- Upper half of the fuselage skin of a 2.5 m drone. y runs aft from a point 2 mm ahead of the wing's main tube, z up from the seam with the lower shells.
- The tail cone joins at y 442: half width 57, height 56. The nose may reach y −550.
- Lifted out upwards: a battery 112 wide, y −345 to −167, top at z 62; an autopilot 56 wide, y 208 to 317, top at z 47; a radio 60 wide, y 375 to 421. Loose hatches, latched on lips bonded under the skin, close the openings and carry no load.
- Through both flanks (y, z): wing tubes 27 at (2, 49) and 14 at (97, 42); three leads near y 45, 57 and 69, z 46. An inner frame carries the tubes.
- On top: receiver seats with 35.4 spigots at y −41 and 136.
- Port flank: a 12 mm switch at y −175, two 2.5 mm hoses at y −388.
- Tail load 50 N at y 750; sun, −10 to +50 °C.
- 60 a year.

The skin is 936 mm long and curved both ways, but lightly loaded. The tail's 50 N gives about 15 N m at the cone, under 1 MPa in a closed hull of this size. Beside the electronics opening the hull is an open trough: 16 N m at its rear end and 27 N m at its front give about 2 MPa there, still little for ASA. Stiffness and sunlight decide, so I vacuum-form it in ASA, 2 mm thick once drawn, and paint it. The skin has about 1.6 times the area that it covers in plan, so the sheet must start about 3.2 mm thick; a 2 mm sheet would end at about 1.25 mm. One form serves 60 shots a year easily.

The flanks lean in by 0.035 mm for each mm of height, about 2°, so the shell releases from its form. It is about 198 mm wide and 103 mm high at most.

Two openings are routed from above: 280 mm long for the battery and 221 mm for the electronics. Both have 8 mm corners. The radio's rear edge lies about 0.3 mm under the curved rear edge of its opening and about 9 mm under the hatch's lip there, so it can't go straight up: slide it forward into the 58 mm gap behind the autopilot, then lift it. The autopilot's front lies about 19 mm under the shelf for the hatch's magnets on the front lip: slide it aft into the same gap, then lift it. The tube holes are 27.5 and 14.5 mm, a quarter of a millimetre clear all round, so the tubes don't bear on the skin. The receiver holes are 36 mm. Seam and ends are trimmed 0.09 mm short to leave room for adhesive.

The part in build123d (millimetres):

```python
"""Upper shell."""

import math
from functools import cache
from build123d import *

ADD, CUT, KEEP = Mode.ADD, Mode.SUBTRACT, Mode.INTERSECT
DATUM = Pos(0, 0, 188) * Rot(X=2.75)
NOSE = -494
CONE_FRONT = 442
HULL_ROWS = [  # y, half width, height over the seam, depth under it
    (-460, 33, 38, 33), (-400, 64, 65, 57), (-310, 87, 90, 75), (-190, 98, 103, 88), (-50, 98, 100, 98),
    (110, 90, 87, 102), (270, 76, 73, 90), (440, 57, 56, 65), (640, 36, 37, 38), (870, 24, 22, 24)]
HULL_FULLNESS, HULL_DRAFT = 2.3, 0.035
SHELL_WALL = 2
SEAM = 0.09  # a formed piece is trimmed this far short of each seam, for the bond
FRONT_OPENING = [(0, -137), (88, -149), (84, -280), (59, -404), (0, -417)], 8  # half outline in plan, corner radius
REAR_OPENING = [(0, 201), (75, 207), (66, 305), (54, 416), (0, 422)], 8
PUCKS = [(-41, 102.5), (136, 88.5)]
PUCK_HOLE = 36
HOSE_HOLE, HOSE_HOLE_D = Pos(66, -388, 11) * Rot(Z=-45) * Rot(Y=90), 9
ARMING, ARMING_HOLE = (-175, 13), 12  # y and angle of the switch in the port flank
WING = Pos(0, 0, 229)  # the chord plane
MAIN_JOINER = (0, 7.7, 25, 21)
REAR_JOINER = (95, 5.7, 12, 10)
SLEEVE_WALL = 1
ROOT_PLUG = (55, 7.5)
PLUG_POLES = (-12, 0, 12)


def block(x0, x1, y0, y1, z0, z1, mode=ADD, at=Location()):
    """A box between the given faces, in the frame at."""
    with Locations(at * Pos((x0 + x1) / 2, (y0 + y1) / 2, (z0 + z1) / 2)):
        Box(abs(x1 - x0), abs(y1 - y0), abs(z1 - z0), mode=mode)


def rounds(places, d, z0, z1, mode=ADD):
    """A boss, or a hole, from z0 to z1 along the z of each place."""
    with Locations(*[(p if isinstance(p, Location) else Pos(*p)) * Pos(Z=(z0 + z1) / 2) for p in places]):
        Cylinder(d / 2, abs(z1 - z0), mode=mode)


def prism(face, start, end, mode=ADD, plane=Plane.XY):
    """A sketch, laid on the plane and extruded from start to end along its normal."""
    extrude(plane.offset(start) * face, end - start, dir=plane.z_dir, mode=mode)


def along_x(y, z, x=0):
    """A place whose z runs along +x."""
    return Pos(x, y, z) * Rot(Y=90)


def spline(points):
    return Edge.make_spline(points, parameters=list(range(len(points))))


def ring(first, second):
    """Two curves that run the same way, closed by a line wherever their ends lie apart."""
    lines = [Edge.make_line(a, b) if (a - b).length > 1e-6 else None for a, b in ((first[-1], second[-1]), (second[0], first[0]))]
    return Wire([edge for edge in (spline(first), lines[0], spline(second[::-1]), lines[1]) if edge])


@cache
def hull_curve():
    sizes = [Vector(), *(Vector(*row[1:]) for row in HULL_ROWS)]
    return Edge.make_spline(sizes, parameters=[0, *(math.sqrt(row[0] - NOSE) for row in HULL_ROWS)]).geom_adaptor()


def hull_point(y, angle, side):
    """On the upper (1) or lower (-1) half; the angle runs from the port seam to the starboard one."""
    size = hull_curve().Value(math.sqrt(y - NOSE))
    across, up = math.cos(math.radians(angle)), math.sin(math.radians(angle))
    full = (abs(across) ** HULL_FULLNESS + abs(up) ** HULL_FULLNESS) ** (-1 / HULL_FULLNESS)
    z = (size.Y() if side > 0 else size.Z()) * up * full
    return Vector((size.X() - HULL_DRAFT * z) * across * full, y, side * z)


def hull_normal(y, angle, side):
    lengthwise = hull_point(y + 0.01, angle, side) - hull_point(y, angle, side)
    return (lengthwise.cross(hull_point(y, angle + 0.1, side) - hull_point(y, angle - 0.1, side)) * side).normalized()


def hull_spot(y, angle, side=1):
    """A place on the skin, with z pointing out of it and y about aft."""
    normal = hull_normal(y, angle, side)
    return Plane(hull_point(y, angle, side), Vector(0, 1, 0).cross(normal), normal).location


def hull_arch(y, side, inset=0, past=0):
    """Half a section, inset from the skin; its ends reach past the seam."""
    shift, points = inset * max(0, 1 - (y - NOSE) / 60), []
    for angle in range(0, 181, 10):
        normal = hull_normal(y, angle, side)
        flat = Vector(normal.X, 0, normal.Z)
        points.append(hull_point(y, angle, side) + Vector(0, shift, 0) - flat * ((inset + shift * normal.Y) / flat.length ** 2))
    drop = -side * min(past, abs(points[1].Z) / 4)
    return [Vector(points[0].X, points[0].Y, drop), *points[1:-1], Vector(points[-1].X, points[-1].Y, drop)]


def hull_stations(y0, y1):
    first, last = math.sqrt(max(y0 - NOSE, 0.3)), math.sqrt(y1 - NOSE)
    steps = max(4, round((last - first) / 1.1))
    return [NOSE + (first + (last - first) * k / steps) ** 2 for k in range(steps + 1)]


@cache
def hull(y0, y1, inset=0, side=0, past=0):
    """The fuselage's body from y0 to y1: whole, or its upper (1) or lower (-1) half."""
    if not side:
        return Solid.make_loft([ring(hull_arch(y, 1, inset), hull_arch(y, -1, inset)) for y in hull_stations(y0, y1)])
    arches = [hull_arch(y, side, inset, past) for y in hull_stations(y0, y1)]
    return Solid.make_loft([Wire([spline(arch), Edge.make_line(arch[-1], arch[0])]) for arch in arches])


def shell(y0, y1, side, outside, inside):
    """Half a shell between two insets from the skin."""
    return hull(y0, y1, outside, side).cut(hull(max(y0 - 2, NOSE), y1 + 2, inside, side, 1))


def opening(shape, inset=0):
    """A hatch's outline in plan: four arcs with round corners."""
    (start, first, waist, second, end), radius = shape
    other = lambda p: (-p[0], p[1])
    with BuildSketch() as sketch:
        with BuildLine():
            ThreePointArc(other(first), start, first)
            ThreePointArc(first, waist, second)
            ThreePointArc(second, end, other(second))
            ThreePointArc(other(second), other(waist), other(first))
        make_face()
        fillet(sketch.vertices(), radius)
        if inset:
            offset(amount=-inset)
    return sketch.sketch


ARMING_AT = hull_spot(*ARMING)
ON_HULL = DATUM.inverse()  # brings a place in the product into the fuselage's frame
SLEEVES = [(y, z, outside + 2 * SLEEVE_WALL) for y, z, outside, _ in (MAIN_JOINER, REAR_JOINER)]
SHELL_HOLES = [(y, z, d + 0.5) for y, z, d in SLEEVES] + [(ROOT_PLUG[0] + pole, ROOT_PLUG[1], 8) for pole in PLUG_POLES]


def formed_shell(y0, y1, side):
    add(shell(y0, y1, side, 0, SHELL_WALL))
    block(-150, 150, y0 + SEAM, y1 - SEAM, side * SEAM, side * 150, KEEP)


@cache
def make_upper_shell():
    with BuildPart() as part:
        formed_shell(NOSE, CONE_FRONT, 1)
        for shape in (FRONT_OPENING, REAR_OPENING):
            prism(opening(shape), 5, 150, CUT)
        for y, z, d in SHELL_HOLES:  # for the wing tubes and the leads
            rounds([ON_HULL * WING * along_x(y, z)], d, -150, 150, CUT)
        rounds([(0, y) for y, _ in PUCKS], PUCK_HOLE, 50, 150, CUT)
        rounds([HOSE_HOLE], HOSE_HOLE_D, -15, 15, CUT)
        rounds([ARMING_AT], ARMING_HOLE, -6, 2, CUT)
    return part.part


result = make_upper_shell()
```
